- Holds a removable battery pack upright on the floor of a portable ball machine.
- Pack: 74 x 68 mm, 135 high, 1.5 kg, with rounded edges. It stands on four glued pads, 12 mm across and 3 thick.
- Datum: the pack's centre, on the floor's top face.
- Floor: 2 mm sheet with 4.5 holes at 22 before and behind the centre. The floor's underside is reachable only before final assembly.
- A strap 20 wide passes over the pack and down through the floor, 41 to 42 to the left and right of centre. It holds the pack down.
- When the machine is tipped back on its wheels, the pack's 15 N leans on the tray.
- The pack's sleeve must not be chafed.
- Make 3,000 a year.

The strap takes care of lifting, so the tray only has to stop the pack's foot from sliding. A shallow open box does that: 2 mm DC01 steel, laser-cut and bent up on four sides.

Inside it measures 75 x 69, half a millimetre round the pack. The outer faces lie 39.5 from the centre and leave the strap free at 41. The walls reach 26 above the floor, low enough for a hand to grip the pack. If 15 N leans on a wall's upper edge, the bend sees 15 x 24 / 42 = 9 MPa.

The corners are left open, so there is nothing to weld. Two M4 press studs point down through the floor's holes. Their heads are flush inside, and the pads lift the pack clear of them. Tumbling rounds the edges before powder coating, which protects the sleeve.

The part in FreeCAD (millimetres):

```python
"""Battery tray."""

import FreeCAD as App
import Part
from FreeCAD import Vector

SHEET = 2
BEND_R = 2
BATTERY = (74, 68, 135)
TRAY_LIP = 22
TRAY_STUD_Y = 22


def fold(width, distance, thickness, radius):
    """Makes a bend of 90 degrees up from the sheet's edge at y = distance."""
    a, b = Vector(-width / 2, distance, 0), Vector(width / 2, distance, 0)
    up = Vector(0, 0, thickness)
    section = Part.Face(Part.makePolygon([a, b, b + up, a + up, a]))
    return section.revolve(Vector(0, distance, radius + thickness), Vector(1, 0, 0), 90)


def flange(width, distance, turn, length, corner=3, thickness=SHEET, bend_r=BEND_R):
    """Makes a bend and its flat leg, whose far corners are rounded, turned about Z to its side of the sheet."""
    bend = fold(width, distance, thickness, bend_r)
    base = bend_r + thickness
    leg = Part.makeBox(width, thickness, length, Vector(-width / 2, distance + bend_r, base))
    ends = [e for e in leg.Edges
            if abs(e.Length - thickness) < 1e-6 and e.CenterOfMass.z > base + length - 1e-6]
    leg = leg.makeFillet(corner, ends)
    return bend.fuse(leg).rotated(Vector(0, 0, 0), Vector(0, 0, 1), turn)


def holes(shape, places, diameter, depth=SHEET + 2):
    return shape.cut([Part.makeCylinder(diameter / 2, depth, Vector(px, py, -1)) for px, py in places])


x, y = BATTERY[0] / 2 + 0.5 - BEND_R, BATTERY[1] / 2 + 0.5 - BEND_R
tray = Part.makeBox(2 * x, 2 * y, SHEET, Vector(-x, -y, 0))
tray = tray.makeFillet(3, [e for e in tray.Edges if abs(e.Length - SHEET) < 1e-6])
flanges = []
for turn in (0, 180):
    flanges.append(flange(2 * (x - 4), y, turn, TRAY_LIP))
    flanges.append(flange(2 * (y - 4), x, turn - 90, TRAY_LIP))
tray = tray.multiFuse(flanges).removeSplitter()
tray = holes(tray, [(0, -TRAY_STUD_Y), (0, TRAY_STUD_Y)], 4)

result = tray
Part.show(result)
```
